Both handlebars of the bike swing on one 16 mm steel rod across the front of the frame. Design the frame member that holds this rod.

Datum: the bike's middle plane, on the rod's axis. Two 25 mm leg tubes come up from below at 60 mm left and right and join it, as do a plate between them and a small bracket for the display. The rod runs in two plastic bushes, one at each end of your part. Each has a 20 mm body, 12 mm long, and a flange 25 mm across and 2 mm thick. The handlebars' own flanges begin 76.3 mm from the middle, and 0.3 mm of side play must remain on each side.

The rod must not turn or wander: an M4 screw at the middle, from above, enters a hole in it. Each handlebar loads the rod with about 440 N at 108 mm from the middle, in opposite directions, reversing every crank turn. 30,000 a year.

This is a length of thick tube: 25 x 4 mm mild steel, sawn, bored at both ends, drilled and tapped, then welded in and coated with the frame. Plugs keep the coat out of the M4 thread and the two bush seats. The outside matches the 25 mm flanges, so they are backed over their full face.

Length follows from the play: 76.3 − 0.3 − 2 = 74 mm each side, 148 mm in all. That also takes the tube just past the legs' outer faces at 72.5 mm, so the bushes sit where the legs support them.

The 17 mm bore clears the rod by 0.5 mm all round, so the rod bears on the bushes and not on the tube. Each end is bored to 20 mm, 14 mm deep. The bush is 12 mm long, and the spare 2 mm let its flange seat first. A 2.5 mm wall remains there.

The 4 mm wall at the middle gives the M4 screw a full diameter of thread without a welded nut.

The part in OpenSCAD (millimetres):

```openscad
// Pivot tube. Z runs along the rod from the bike's middle plane, and the screw comes in from +Y, the upper side.

$fn = 96;

LEG_TUBE = [25, 1.5];
PIVOT_TUBE = [25, 4];
LEG_R = LEG_TUBE[0] / 2;
M4 = 4;
PIVOT_HALF = 74;
BUSH_SEAT = [20, 14];

size = PIVOT_TUBE;
start = -PIVOT_HALF;
end = PIVOT_HALF;
eps = 0.01;

module bush_seat() {
    translate([0, 0, end - BUSH_SEAT[1]])
        cylinder(d = BUSH_SEAT[0], h = BUSH_SEAT[1] + eps);
}

module tube() {
    difference() {
        translate([0, 0, start])
            cylinder(r = size[0] / 2, h = end - start);
        translate([0, 0, start - eps])
            cylinder(r = size[0] / 2 - size[1], h = end - start + 2 * eps);
        bush_seat();
        mirror([0, 0, 1]) bush_seat();
    }
}

module screw_hole() {
    translate([0, LEG_R + 0.5, 0])
        rotate([90, 0, 0])
            cylinder(r = M4 / 2, h = 9);
}

difference() {
    tube();
    screw_hole();
}
```
